- Hold a small video camera in the nose of a quadcopter, keep rotor vibration (up to 667 Hz) out of the picture, and let a finger tilt it 5° up or down.
- Camera: 9 deep, 12.4 wide, 13.4 high, no threads. Its 11.6 mm lens ends 10.6 ahead of the body's centre.
- Datum: midway between two cross spacers; a along the line of sight, b up across it. The line of sight rises 30°.
- Spacers: 3.5 across, at a 0, b ±11.7.
- Side plates: 14 apart, 2.5 thick, front edge at a 2.5. Each has two windows with 0.9 corner radii: (-4.5, 10.2), (-11.3, 10.2), (-14.4, 3.5), (-4.5, 3.5) and (-4.5, -3.5), (-15.3, -3.5), (-7.4, -8.6), (-4.5, -8.6).
- The deck lies 15.65 straight below the datum. The battery may come within 20 behind it.
- The workshop's printers cannot run soft filament; one mould is affordable.
- 300 a year.

A camera without threads has to be gripped, and the grip should damp. That calls for an elastomer. TPU does it, and as it cannot be printed here it is moulded. The mould parts on the middle plane, and a slide from the back forms the pocket and the lens's mouth. Draft is 0.6°.

The seat is round about the camera's centre, with a radius of 7.97 against the body's half diagonal of 8.07. All four edges are therefore squeezed by 0.1 at any tilt. Flats 7.07 above and below the centre stop the body at 5°. The camera goes in from behind between two lips 12.4 apart, which overlap its height by 0.5 on each side.

The block is 14.1 wide in the 14 mm gap, and its bores are 3.3 at the middle plane for the 3.5 spacers. Keys 2.2 high, at their root 0.1 larger all round than the windows, press into the side plates and keep it from turning.

The model, in build123d:

```python
"""Camera mount. In the cage's frame: x along the line of sight, y up, z across."""

import math
from build123d import *

BUTTON_H = 1.2
BOTTOM_T = 4
BELLY = BUTTON_H  # the craft stands on its screw heads
PAD = BELLY + BOTTOM_T
CAGE_SPACER_D = 3.5
CAGE_W = 14
WINDOW_R = 0.9
CAGE_Z = 20.85
CAGE_LEAN = 30
CAGE_POST_B, CAGE_R = 11.7, 2.5
UPPER_WINDOW = [(-4.5, 10.2), (-11.3, 10.2), (-14.4, 3.5), (-4.5, 3.5)]
LOWER_WINDOW = [(-4.5, -3.5), (-15.3, -3.5), (-7.4, -8.6), (-4.5, -8.6)]
MOUNT_BACK, MOUNT_NICK, MOUNT_GAP_A, MOUNT_GAP_B, KEY_H = -15.5, 1.5, -4, 4.5, 2.2
SQUEEZE, DRAFT = 0.1, 0.6  # of the soft mount, on each face that it grips; degrees
PIVOT_A, TILT, LIP_B = -10, 5, 6.2
CAMERA_L, CAMERA_W, CAMERA_H = 9, 12.4, 13.4  # body of the DJI O4 Air Unit's camera, which has no threads and is made to lie in a soft mount
LENS_D = 11.6
LENS_FRONT = 0.6
SEAT_R = math.hypot(CAMERA_L, CAMERA_H) / 2 - SQUEEZE
MOUTH_R = LENS_D / 2 * math.cos(math.radians(TILT)) + (LENS_FRONT - PIVOT_A - 0.6) * math.sin(math.radians(TILT))
POCKET_B = CAMERA_H / 2 * math.cos(math.radians(TILT)) + CAMERA_L / 2 * math.sin(math.radians(TILT))
LOW = (Align.CENTER, Align.CENTER, Align.MIN)


def rounded(corners, radius=0):
    """A face through corners (x, y) or (x, y, radius)."""
    with BuildSketch(mode=Mode.PRIVATE) as sketch:
        with BuildLine():
            FilletPolyline(*[c[:2] for c in corners], radius=[c[2] if len(c) > 2 else radius for c in corners], close=True)
        make_face()
    face = sketch.sketch.face()
    return face if face.normal_at().Z > 0 else -face


def camera_room():
    """The pocket and the lens's mouth, in the cage's frame. The seat is round about the pivot: it grips the camera's four edges at any tilt."""
    slope = math.tan(math.radians(DRAFT))
    with BuildPart(mode=Mode.PRIVATE) as room:
        with BuildSketch():
            with Locations((PIVOT_A, 0)):
                Circle(SEAT_R)
                Rectangle(2 * SEAT_R, 2 * POCKET_B, mode=Mode.INTERSECT)
                Rectangle(SEAT_R + 1, 2 * LIP_B, align=(Align.MAX, Align.CENTER))  # the camera is pushed in between two lips
        extrude(amount=CAGE_W / 2, both=True)
        with BuildSketch(Plane.YZ.offset(PIVOT_A + SEAT_R)):
            Rectangle(2 * SEAT_R, CAMERA_W)
        extrude(amount=-2 * SEAT_R - 1, taper=-DRAFT, mode=Mode.INTERSECT)
        reach = CAGE_R + 1 - PIVOT_A
        with BuildPart(mode=Mode.PRIVATE) as mouth:
            with Locations(Plane.YZ.offset(PIVOT_A)):
                Cone(MOUTH_R + (LENS_FRONT - PIVOT_A) * slope, MOUTH_R - (CAGE_R + 1 - LENS_FRONT) * slope, reach, align=LOW)
            Box(2 * reach, 2 * SEAT_R, CAMERA_W - 2 * SQUEEZE, mode=Mode.INTERSECT)
        add(mouth.part)
    return room.part


front, crest, r = CAGE_R - 0.05, CAGE_POST_B + CAGE_R - 0.05, CAGE_R - 0.05
lean, half = math.radians(CAGE_LEAN), (CAGE_W + SQUEEZE) / 2
sole = lambda b: (PAD + 0.3 - CAGE_Z - b * math.cos(lean)) / math.sin(lean)
heel = (PAD + 0.3 - CAGE_Z - MOUNT_BACK * math.sin(lean)) / math.cos(lean)
with BuildPart() as mount:
    with BuildSketch():
        add(rounded([(front, -crest, r), (front, -MOUNT_GAP_B), (MOUNT_GAP_A, -MOUNT_GAP_B), (MOUNT_GAP_A, MOUNT_GAP_B), (front, MOUNT_GAP_B), (front, crest, r),
                     (MOUNT_BACK + MOUNT_NICK, crest), (MOUNT_BACK, crest - MOUNT_NICK / math.tan(lean)), (MOUNT_BACK, heel), (sole(-crest), -crest)]))
        with Locations((0, CAGE_POST_B), (0, -CAGE_POST_B)):
            Circle(CAGE_SPACER_D / 2 - SQUEEZE, mode=Mode.SUBTRACT)
    extrude(amount=half, taper=DRAFT)
    with BuildSketch(Plane.XY.offset(half)):  # keys, which are pressed into the side plates' windows
        for window in (UPPER_WINDOW, LOWER_WINDOW):
            add(rounded(window, WINDOW_R))
        offset(amount=SQUEEZE)
    extrude(amount=KEY_H, taper=5 * DRAFT)
    mirror(about=Plane.XY)
    add(camera_room(), mode=Mode.SUBTRACT)

result = mount.part
```
